- Carries one side of a slung canvas seat between the front and rear legs of a chair that is often taken apart.
- Datum: the front leg's axis. The rear leg's axis is 518 mm away along the rail.
- Each leg is 41 mm thick, with a conical through hole of 6 degrees included: 24.35 mm across on the side facing the other leg, 20.05 mm on the far side.
- The ends may show up to 15 mm beyond the legs.
- The seat's sleeve covers the rail from 75 to 495 mm and is sewn to suit it. It slides on from one end.
- Seat load: 650 N down and 1,390 N inward, spread over the sleeve.
- Arm load, at the same time: the legs bend the rail downward in its middle with 68 N m in front and 98 N m at the rear.
- Joints are tapped home dry and freed with a mallet.
- Used outdoors, packed dry.
- 6,000 a year.

Bending sets the diameter. Seat and arm together give about 133 N m vertically and 106 N m sideways near mid-span, 170 N m in all. A 28 mm round has a section modulus of 2,155 mm³, so it sees 79 MPa. Clear beech breaks at 105 to 120 MPa, and a 24 mm rail would reach 125 MPa.

I turn the rail from 28 mm beech dowel between chuck and centre. The grain may run out by 1 in 15 at most, because sloping grain splits early.

Each end is a cone that runs from 28 mm down to 19 mm over 86 mm and matches the leg's hole. At the leg's face it is 24.4 mm across, and the arm's 98 N m gives 69 MPa there. The rail is 580 mm long, so each tip stands 10.5 mm proud, where a mallet can reach it. Both ends are alike, so it can't go in the wrong way round. The tips have a 0.7 mm chamfer, and the whole rail is varnished.

CAD program (FreeCAD, mm):

```python
"""Side rail, lying along X. The origin is its middle, 259 mm from the front leg's axis."""

from math import radians, tan
import FreeCAD as App
import Part
from FreeCAD import Vector

rail_d = 28
side_length = 580
tip_d = 19
tip_chamfer = 0.7
cone_angle = 6  # included
cone_slope = tan(radians(cone_angle / 2))
cone_long = (rail_d - tip_d) / 2 / cone_slope
length = side_length

end = length / 2
profile = Part.makePolygon([
    Vector(-end, 0, 0), Vector(end, 0, 0), Vector(end, tip_d / 2, 0), Vector(end - cone_long, rail_d / 2, 0),
    Vector(cone_long - end, rail_d / 2, 0), Vector(-end, tip_d / 2, 0), Vector(-end, 0, 0),
])
rail = Part.Face(profile).revolve(Vector(0, 0, 0), Vector(1, 0, 0), 360)
tip_edges = [e for e in rail.Edges if abs(abs(e.CenterOfMass.x) - end) < 1e-4]
rail = rail.makeChamfer(tip_chamfer, tip_edges)

result = rail
Part.show(result)
```
